This is the disposable tip that carries 200 µL of water, buffer or alcohol on a pipetting robot, at 4 to 40 °C. We need 20 million a year.

Heights are from the flat end of the robot's steel mandrel, seated, up positive. The nose is 5.45 mm across. A sealing band of 5.71 mm sits at +1.6 and a guide band of 5.77 mm at +8.6. The stripper plate, with a 6.2 mm hole, pushes down at +10.4 with up to 25 N. The rack's seat is at −2.3: a 5.25 mm hole in a 6.4 mm counterbore, 9 mm pitch, with 41 mm free below.

Mounting may take 15 N at nominal size; overrun puts 30 N on the nose. Seated height must not depend on friction. The liquid must be visible and stay 4 mm below the nose. The lowest 11 mm enters a 3.3 mm well. No seam or feed mark may touch the sample.

The mandrel is rigid, so the tip's wall has to stretch to seal. I choose clear medical polypropylene, injection moulded in an unsplit cavity over one core pin, which leaves no seam down its length.

The socket is 5.64 mm at the sealing band, 0.07 mm under its size, with a 0.33 mm wall; that takes about 13 N to mount. At the guide band it is 5.78 mm, for 0.01 mm of play. A flat ring, 5.1 mm inside, stops the nose, so friction doesn't set the height. Just below it the bore opens by 0.1 mm a side, which holds the tip on its core pin as the mould opens.

The 7.3 mm rim has a flat 0.4 mm land for the stripper and takes the gates, far from the sample. A shoulder from 6.1 to 5.15 mm hangs in the rack.

The cone is 39.3 mm long and holds 240 µL, so 200 µL stays 4.9 mm below the nose. Its 0.25 to 0.3 mm wall keeps it to 2.25 mm across at the well's mouth.

CAD program (build123d, mm):

```python
"""Tip. The orifice is at z = 0 and the mouth is up.

The flat end of the seated mandrel, from which the brief gives its heights, is at z = 41.6 (STOP_Z).
"""

from build123d import *

LENGTH = 52
RIM_D = 7.3  # clears its neighbours at the 9 mm pitch of an SBS rack
RIM_H = 0.2  # a land for the gates in place of a sharp edge
FLARE_H = 0.8
FLARE_R = 1
COLLAR_H = 12.7
COLLAR_TOP_D = 6.7
SHOULDER_D = 6.1  # the tip hangs on this step in its rack
SHOULDER_R = 0.05
CONE_D = 5.15
KNEE_Z = 10  # below this the cone is a little steeper
KNEE_D = 2.15
END_D = 0.9
RIM_LAND = 0.4  # the robot's stripper plate pushes here
SOCKET_D = 5.8  # at the foot of the funnel; the wall thins from there to the seal, where it gives to the mandrel
SOCKET_TAPER = 0.02  # on the diameter: draft only, so that the seal hardly depends on the mandrel's depth
STOP_DEPTH = 10.4  # the ring's top is flat: it stops the mandrel's nose and sets the height of the tip's end
STOP_R = 0.05
RING_W = 0.6
RING_D = 5.1
RING_H = 0.1  # the undercut below it, which holds the tip on its core as the mould opens
LEDGE_H = 0.8  # slope from the collar's bore into the cone's
LEDGE_R = 0.5
CONE_WALL = 0.3
ORIFICE_D = 0.4
FLARE_Z = LENGTH - FLARE_H
STOP_Z = LENGTH - STOP_DEPTH
RING_Z = STOP_Z - RING_W
SHOULDER_Z = LENGTH - COLLAR_H
LEDGE_Z = SHOULDER_Z + LEDGE_H
MOUTH_D = RIM_D - 2 * RIM_LAND
THROAT_D = RING_D + 2 * RING_H  # the bore below the ring


def socket_r(z):
    """The socket's radius at this height."""
    return (SOCKET_D - SOCKET_TAPER * (FLARE_Z - z)) / 2


def corners(sketch, *heights):
    """The corners of a half section that lie at these heights, off the axis."""
    return [v for v in sketch.vertices() if v.X > 0 and any(abs(v.Y - z) < 1e-6 for z in heights)]


with BuildPart() as tip:
    # Cone, shoulder, collar and flared rim
    with BuildSketch(Plane.XZ) as outside:
        Polygon(
            (0, 0),
            (END_D / 2, 0),
            (KNEE_D / 2, KNEE_Z),
            (CONE_D / 2, SHOULDER_Z),
            (SHOULDER_D / 2, SHOULDER_Z),
            (COLLAR_TOP_D / 2, FLARE_Z),
            (RIM_D / 2, LENGTH - RIM_H),
            (RIM_D / 2, LENGTH),
            (0, LENGTH),
            align=None,
        )
        fillet(corners(outside, FLARE_Z), FLARE_R)
        fillet(corners(outside, SHOULDER_Z), SHOULDER_R)
    revolve(axis=Axis.Z)

    # Orifice, liquid chamber, ledge, throat, stop ring, socket and funnel
    with BuildSketch(Plane.XZ) as bore:
        Polygon(
            (0, 0),
            (ORIFICE_D / 2, 0),
            (KNEE_D / 2 - CONE_WALL, KNEE_Z),
            (CONE_D / 2 - CONE_WALL, SHOULDER_Z),
            ((THROAT_D - SOCKET_TAPER * (RING_Z - LEDGE_Z)) / 2, LEDGE_Z),
            (THROAT_D / 2, RING_Z),
            (RING_D / 2, STOP_Z),
            (socket_r(STOP_Z), STOP_Z),
            (SOCKET_D / 2, FLARE_Z),
            (MOUTH_D / 2, LENGTH),
            (0, LENGTH),
            align=None,
        )
        fillet(corners(bore, FLARE_Z), FLARE_R)
        fillet(corners(bore, STOP_Z), STOP_R)
        fillet(corners(bore, SHOULDER_Z, LEDGE_Z, RING_Z), LEDGE_R)
    revolve(axis=Axis.Z, mode=Mode.SUBTRACT)

result = tip.part
```
